- A finger pushes this part to draw the lock bolt of a drone's folding arm. There is one on each side of the arm, and either must work alone.
- Datum: the bolt's axis.
- Bolt: 6.96 mm, with an M2.5 thread across it.
- The part passes a slot 4.8 mm wide in the arm's metal core, whose side face is 7 mm from the axis, then an opening about 4.7 mm high in the plastic skin, whose outside is 10 mm from the axis.
- Motion: 3.2 mm along the arm with the bolt. The slot's end stops it.
- Load: up to 14 N from the finger, sideways at the outer end.
- Used outdoors, also with gloves.
- 800 a year.

A bare M2.5 screw could serve as the button, but 14 N at 7.4 mm from the bolt would bend its core to about 140 MPa, and its thread would rub in the slot. A sleeve round the screw, clamped against the bolt, takes both. With 4.2 mm outside and 2.6 inside it sees about 17 MPa, and has 0.6 mm of play in the slot's width.

The sleeve is 7.4 mm long, so its outer face stands 10.9 mm from the axis. A flange 7.5 mm across and 0.7 thick gives the finger an edge and runs 0.2 mm clear of the skin.

It is all round, so it is turned from 6061 bar in one chucking. Anodising hardens the surface that meets the slot's end.

The model, in CadQuery:

```python
"""Lock button. z points outward along the screw, and z = 0 is the outer face, 10.9 from the bolt's axis."""

import cadquery as cq

BOLT_D = 7
BOLT_PLAY = 0.04
BUTTON_D = 4.2
BUTTON_BORE = 2.6
BUTTON_FLANGE_D = 7.5
BUTTON_Y = 10.9
BUTTON_FLANGE = 0.7

BUTTON_LENGTH = BUTTON_Y - (BOLT_D - BOLT_PLAY) / 2

result = (
    cq.Workplane("XY")
    .circle(BUTTON_D / 2)
    .extrude(-BUTTON_LENGTH)
    .union(cq.Workplane("XY").circle(BUTTON_FLANGE_D / 2).extrude(-BUTTON_FLANGE))
    .cut(cq.Workplane("XY").circle(BUTTON_BORE / 2).extrude(-BUTTON_LENGTH))
)
```
